The rear closure of an underwater robot's electronics hull, through which every cable enters.

- Flange: 127 mm outside, bore 103 mm for a depth of 14 mm. O-ring 106 × 2 in the flange's face. Six M3 threads, 7 mm deep, on a 119 mm circle at 30°, 90°, 150°, 210°, 270° and 335°, counted from the top toward port.
- Sixteen fittings: eight thruster cables, six other cables, a vent plug and a depth sensor. Each has an M10 thread 19 mm long, an O-ring under a 14 mm hexagon outside, and a nut inside, 5 mm thick and 14 mm across flats.
- Cables are already joined to their fittings and must not be twisted. The nuts are tightened from inside with a socket.
- Sea water at 3.02 MPa; air inside.
- 40 a year.

Sixteen fittings in a 103 mm bore set the pattern: five holes on a 19 mm radius and eleven on 42.5 mm. Neighbours are then at least 22.3 mm apart, which leaves about 6 mm between the nuts' corners for a socket. The outer nuts just stay inside the bore.

The holes are plain, 10.2 mm, so a fitting is pushed through and only its nut turns.

The cap is 10 mm thick with a 2 mm pilot that centres it. Over the 51.5 mm radius of the bore, a solid 12 mm plate would see 1.24 × 3.02 × 51.5²/12² = 69 MPa in the middle. Between the inner holes, where 57% of the metal is left, it is about 105 MPa, against a yield of 276. The same 12 mm leaves 7 mm of thread inside for the 5 mm nut.

It is turned from 6061-T6 bar, drilled and anodised, with the lands under the six screws' heads masked. The screws go in with conductive zinc paste and join the cap to the zinc anode on the flange. The odd screw at 335° lets it go on one way only.

CAD program (CadQuery, mm):

```python
"""Main cap."""

import math
import cadquery as cq

STERN_END = dict(mouth=103, rim=127, bolts=119, angles=(30, 90, 150, 210, 270, 335))
MAIN_CAP_T = 10
PILOT_L = 2
PORT_R = (19, 42.5)
CLEARANCE = {2: 2.4, 2.5: 2.9, 3: 3.4, 4: 4.5, 5: 5.5, 6: 6.6}


def polar(radius, angle):
    return radius * math.cos(math.radians(angle)), radius * math.sin(math.radians(angle))


def bolt_points(end):
    return [polar(end["bolts"] / 2, a) for a in end["angles"]]


def cap_section(end, thickness):
    pilot, outer = end["mouth"] / 2 - 0.1, end["rim"] / 2
    return [(0, -PILOT_L), (pilot - 0.5, -PILOT_L), (pilot, 0.5 - PILOT_L), (pilot, 0), (outer - 0.5, 0), (outer, 0.5), (outer, thickness - 0.5), (outer - 0.5, thickness), (0, thickness)]


INNER_PORTS, OUTER_PORTS = [[polar(radius, 360 * k / count) for k in range(count)] for radius, count in zip(PORT_R, (5, 11))]
MAIN_PORTS, PORT_HOLE = [*INNER_PORTS, *OUTER_PORTS], 10.2


def housing_cap(end, thickness):
    """z = 0 lies on the flange; x points up."""
    return (
        cq.Workplane("XZ")
        .polyline(cap_section(end, thickness))
        .close()
        .revolve(360, (0, 0, 0), (0, 1, 0))
        .faces(">Z")
        .workplane(origin=(0, 0, 0))
        .pushPoints(bolt_points(end))
        .hole(CLEARANCE[3])
    )


result = (
    housing_cap(STERN_END, MAIN_CAP_T)
    .faces(">Z")
    .workplane(origin=(0, 0, 0))
    .pushPoints(MAIN_PORTS)
    .hole(PORT_HOLE)
)
```
